We need the large wheel of a servo's first reduction, 31 : 7. Heights are from the gear deck.

The motor pinion has 7 teeth, module 0.3, 20 degrees, profile shift +0.5, teeth thinned by 0.008 mm and 2.9 mm over the tips, and reaches from -0.3 to 1.4. Its axis is 5.7 mm from the wheel's, but the motor may stand 0.08 mm off. The wheel sits on a steel pinion whose toothed end, 2.25 mm over the tips, reaches from 0.3 to 0.9 under a shoulder. The gear runs on a 2.8 mm collar that ends at 0.27.

The next wheel starts at 1.2. Side walls stand 5.0 mm from the axis, and a 1.6 mm shaft stands 5.7 mm away. Stall torque at the motor is 2.4 mN m; the wheel turns at up to 3,840 rpm in grease. Order size: 30,000 a year.

The tooth force is small: 2.4 / 1.05 = 2.3 N at the pinion's pitch circle. Free-cutting brass is enough, turned from bar, reamed and hobbed.

The wheel has 31 teeth. A profile shift of -0.5 balances the pinion's +0.5 and keeps the standard 5.7 mm centre distance. The tips come to 9.6 mm, 0.1 mm clear of the neighbouring shaft and 0.2 mm clear of the walls.

If the motor stands 0.08 mm too close, the mesh loses 2 × 0.08 × tan 20° = 0.058 mm of play. I thin the wheel's teeth by 0.05 mm, which with the pinion's 0.008 just covers it.

The tips don't stand that error, though. They clear the pinion's roots by 0.25 × 0.3 = 0.075 mm, so with the motor 0.08 mm too close they jam by 0.005 mm. Shorter tips are no cure: with the motor 0.08 mm too far, the contact ratio is already down to 0.99. So I ask the middle case's designer to hold the motor within 0.05 mm: the holes for its nose and for the gear pin are to be machined in one clamping, 5.7 ± 0.025 mm apart, and the nose's play in its hole adds 0.025 mm to each side. That leaves 0.025 mm at the roots and a contact ratio of at least 1.08. The wheel keeps its 9.6 mm and its thinned teeth, which then leave at least 0.058 - 2 × 0.05 × tan 20° = 0.022 mm of play.

The face is 0.6 mm, as long as the steel seat, and leaves 0.3 mm to the deck and to the next wheel, and 0.03 mm to the collar below. The bore is a plain 2.2 mm round, so the pinion's teeth bite in by 0.025 mm and drive it at any angle. A 0.05 mm chamfer starts them straight.

CAD program (CadQuery, mm):

```python
"""First wheel. Its origin is the middle of its underside, 0.3 mm over the gear deck."""

import math
import cadquery as cq

MODULE, PRESSURE_ANGLE = 0.3, 20
MOTOR_BACKLASH = 0.05  # off the first wheel's teeth, for a motor that stands too close
WHEEL_LEAD_IN = 0.05

TEETH = 31
SHIFT = -0.5
TIP_D = 9.6
FACE = 0.6
BORE = 2.2


def teeth():
    """Involute teeth with one tooth on +x."""
    angle, pitch_r = math.radians(PRESSURE_ANGLE), MODULE * TEETH / 2
    base_r, tip_r, root_r = pitch_r * math.cos(angle), TIP_D / 2, pitch_r - MODULE * (1.25 - SHIFT)
    thickness = MODULE * (math.pi / 2 + 2 * SHIFT * math.tan(angle)) - MOTOR_BACKLASH
    step = 2 * math.pi / TEETH

    def half(r):
        roll = math.acos(base_r / r)
        return thickness / (2 * pitch_r) + math.tan(angle) - angle - math.tan(roll) + roll

    def at(r, turn):
        return (r * math.cos(turn), r * math.sin(turn))

    middle_r = (base_r + tip_r) / 2
    foot, flank, tip = half(base_r), half(middle_r), half(tip_r)

    profile = cq.Workplane("XY").moveTo(*at(root_r, -foot))
    for middle in (k * step for k in range(TEETH)):
        profile = (
            profile.lineTo(*at(base_r, middle - foot))
            .threePointArc(at(middle_r, middle - flank), at(tip_r, middle - tip))
            .threePointArc(at(tip_r, middle), at(tip_r, middle + tip))
            .threePointArc(at(middle_r, middle + flank), at(base_r, middle + foot))
            .lineTo(*at(root_r, middle + foot))
            .threePointArc(at(root_r, middle + step / 2), at(root_r, middle + step - foot))
        )
    return profile.close()


result = (
    teeth()
    .extrude(FACE)
    .faces(">Z")
    .workplane(origin=(0, 0, 0))
    .cskHole(BORE, BORE + 2 * WHEEL_LEAD_IN, 90)
)
```
